- Closes the jar of a flooded battery cell, seals two sliding terminal posts and takes the vent plug.
- Datum: the jar's shoulder, z = 0, on the cell's centre. Outline 166 x 206 mm; its flat top is at z = 20.
- Jar: a tongue 161.8 x 201.8 mm outside, about 2 mm thick and 16.5 mm high. Its tall walls may bow inward.
- Posts: at y = -54 and +54, 30 mm in diameter. Each has two O-rings 29.7 x 3.5 mm, to be squeezed by 20%, and a collar screwed in from above with a thread of 39 x 1.5 mm, 7.5 mm long.
- Plug: in the centre, M27 x 3, stem 16 mm, gasket 30.5 x 23.5 x 2 mm, to be squeezed by 20%.
- Loads: 150 N sideways, 58 mm above the plug's stop; 300 N down; 140 N of drag from a rising post.
- Acid spray, -20 to +50 °C. 20,000 a year.

Three threads, two seal bores and a glue groove in one piece call for injection moulding, in ABS, with unscrewing cores for the threads.

The top wall is 2.5 mm. Round the edge a 1.6 mm skirt and a 2.2 mm inner lip form a groove that leaves 0.5 mm for glue on each side of the tongue. The lip's chamfer gathers a wall that bows inward.

Each well has a bore of 35.6 mm, so the cord is squeezed from 3.5 to 2.8 mm. A floor with a 31 mm hole stops the rings, and a 1.5 mm lead-in guides them.

The filler neck stands 16 mm above the top. Its seat is 1.6 mm deep, so the plug stops on the rim with the 2 mm gasket squeezed by 20%.

A push on the plug bends the middle of the lid, so two ribs each way, 1.5 mm thick and 16 mm deep, brace the neck. One more across each well keeps its bore round under the drag.

The part in FreeCAD (millimetres):

```python
"""Lid."""

import math

import FreeCAD as App
import Part
from FreeCAD import Vector

DRAFT = 1
RIB_DRAFT = 0.5
PLAY, EDGE, FILLET, LEAD_IN = 0.5, 0.5, 0.8, 1.5
CASE_L = 166
CASE_R = 8
CASE_W = 206
LID_H, LID_WALL, LID_EDGE_R = 20, 2.5, 4
UNDER = LID_H - LID_WALL
JAR_WALL = 4
JAR_INSET = 0.25
JAR_DRAFT = 0.5
SKIRT = 1.6
LIP_T = 2.2
LIP_H = 13
GLUE_GAP = 0.5
LID_RIB_T, LID_RIB_H, LID_RIB_PITCH = 1.5, 16, 20
POST_Y = 54
POST_D = 30
CORD = 3.5
RINGS = 2
RING_ROOM = 4.7
WELL_D = 35.6
COLLAR_THREAD = 39
COLLAR_L = 8
WELL_TOP = LID_H - COLLAR_L
WELL_FLOOR = WELL_TOP - LEAD_IN - RINGS * RING_ROOM
NECK_D, NECK_H = 36, 16
NECK_TOP = LID_H + NECK_H
VENT_THREAD = 27
STEM_L = 16
SEAT_D, SEAT_DEPTH = 33, 1.6  # the plug stops on the neck's rim at 20% of squeeze
SEAT_Z = NECK_TOP - SEAT_DEPTH


def lean(height, angle=DRAFT):
    return height * math.tan(math.radians(angle))


def row(count, pitch):
    return [(i - (count - 1) / 2) * pitch for i in range(count)]


POLE_Y = (-POST_Y, POST_Y)


def turned(*points):
    """The solid that an outline of (radius, z) sweeps about z; a third number rounds that corner."""
    corners = [Vector(p[0], 0, p[1]) for p in points]
    edges, ends = [], []
    for i, p in enumerate(points):
        corner = corners[i]
        start = end = corner
        if len(p) == 3:
            radius = p[2]
            before = (corners[i - 1] - corner).normalize()
            after = (corners[(i + 1) % len(corners)] - corner).normalize()
            half = before.getAngle(after) / 2
            start = corner + before * (radius / math.tan(half))
            end = corner + after * (radius / math.tan(half))
            middle = corner + (before + after).normalize() * (radius / math.sin(half) - radius)
            edges.append(Part.Arc(start, middle, end).toShape())
        ends.append((start, end))
    for i in range(len(ends)):
        edges.append(Part.LineSegment(ends[i - 1][1], ends[i][0]).toShape())
    section = Part.Face(Part.Wire(Part.sortEdges(edges)[0]))
    return section.revolve(Vector(0, 0, 0), Vector(0, 0, 1), 360)


def rectangle(length, width, z):
    return Part.makePlane(length, width, Vector(-length / 2, -width / 2, z)).OuterWire


def tapered_block(length, width, z0, z1, taper):
    """A centred rectangle at z0, drawn to z1 and narrowing by the taper: flat walls upward, lofted walls downward."""
    d = lean(abs(z1 - z0), taper)
    if z1 < z0:
        return Part.makeLoft([rectangle(length, width, z0), rectangle(length - 2 * d, width - 2 * d, z1)], True, False)
    x, y = length / 2, width / 2
    wedge = Part.makeWedge(-x, 0, -y, -y + d, -x + d, x, z1 - z0, y, y - d, x - d)
    return wedge.rotated(Vector(0, 0, 0), Vector(1, 0, 0), 90).translated(Vector(0, 0, z0))


def case_block(inset, z0, z1, taper):
    """The case's outline, set in by inset at z0, drawn to z1 and narrowing by the taper."""
    block = tapered_block(CASE_L - 2 * inset, CASE_W - 2 * inset, z0, z1, taper)
    return block.makeFillet(CASE_R - inset, [e for e in block.Edges if e.BoundBox.ZLength > 1])


def edges_at(shape, z):
    return [e for e in shape.Edges if abs(e.CenterOfMass.z - z) < 1e-3]


lip = JAR_INSET + JAR_WALL + GLUE_GAP
thread, mouth, well, hole = COLLAR_THREAD / 2, POST_D / 2 + CORD, WELL_D / 2, POST_D / 2 + PLAY
filler, seat, foot, w = VENT_THREAD / 2, SEAT_D / 2, UNDER - LID_RIB_H, LID_WALL

room = case_block(SKIRT, 0, UNDER, DRAFT)
room = room.makeFillet(LID_EDGE_R - LID_WALL, edges_at(room, UNDER))

# its chamfer gathers a wall that bows inward
inner_lip = case_block(lip - lean(LIP_H, JAR_DRAFT), UNDER, UNDER - LIP_H, JAR_DRAFT)
inner_lip = inner_lip.makeChamfer(LEAD_IN, edges_at(inner_lip, UNDER - LIP_H))
inner_lip = inner_lip.cut(case_block(lip + LIP_T - lean(LIP_H), UNDER - LIP_H, UNDER, DRAFT))

lid = case_block(0, 0, LID_H, DRAFT)
lid = lid.makeFillet(LID_EDGE_R, edges_at(lid, LID_H))
lid = lid.cut(room).removeSplitter()
rim = min(lid.Faces, key=lambda f: f.CenterOfMass.z)
lid = lid.makeChamfer(EDGE, min(rim.Wires, key=lambda wire: wire.BoundBox.XLength).Edges)
lid = lid.fuse(inner_lip).removeSplitter()

# Two ribs each way brace the filler neck against a push on the plug; one across each well keeps it round as the post drags on it
for span, angle, places in ((CASE_L, 0, [*row(2, LID_RIB_PITCH), *POLE_Y]), (CASE_W, 90, row(2, LID_RIB_PITCH))):
    rib = tapered_block(span - 2 * lip - LIP_T, LID_RIB_T, UNDER, UNDER - LID_RIB_H, RIB_DRAFT)
    ribs = [rib.translated(Vector(0, y, 0)).rotated(Vector(0, 0, 0), Vector(0, 0, 1), angle) for y in places]
    lid = lid.fuse(ribs).removeSplitter()

# A well for each post: thread for the collar, then lead-in, bore and floor for the O-rings
well_body = turned((0, UNDER), (thread + w + lean(COLLAR_L), UNDER), (thread + w, WELL_TOP - EDGE),
                   (well + w + lean(WELL_TOP - WELL_FLOOR), WELL_TOP - w), (well + w, WELL_FLOOR - w, w), (0, WELL_FLOOR - w))
well_bore = turned((0, LID_H), (thread, LID_H), (thread, WELL_TOP), (mouth, WELL_TOP), (well, WELL_TOP - LEAD_IN),
                   (well, WELL_FLOOR), (hole, WELL_FLOOR), (hole + LEAD_IN, WELL_FLOOR - w), (0, WELL_FLOOR - w))
lid = lid.fuse([well_body.translated(Vector(0, y, 0)) for y in POLE_Y]).removeSplitter()
lid = lid.cut([well_bore.translated(Vector(0, y, 0)) for y in POLE_Y]).removeSplitter()

# Filler neck: a rim round the gasket's seat, and a chamfered mouth
neck = turned((0, foot), (filler + w + EDGE - lean(LID_RIB_H), foot), (filler + w + EDGE, UNDER), (NECK_D / 2 + w, UNDER),
              (NECK_D / 2 + w, LID_H), (NECK_D / 2, LID_H, FILLET), (NECK_D / 2 - lean(NECK_H), NECK_TOP), (0, NECK_TOP))
neck_bore = turned((0, NECK_TOP), (seat + lean(SEAT_DEPTH), NECK_TOP), (seat, SEAT_Z), (filler + EDGE, SEAT_Z), (filler, SEAT_Z - EDGE),
                   (filler, NECK_TOP - STEM_L), (filler + EDGE, foot), (0, foot))
lid = lid.fuse(neck).removeSplitter()
lid = lid.cut(neck_bore).removeSplitter()

result = lid
Part.show(result)
```
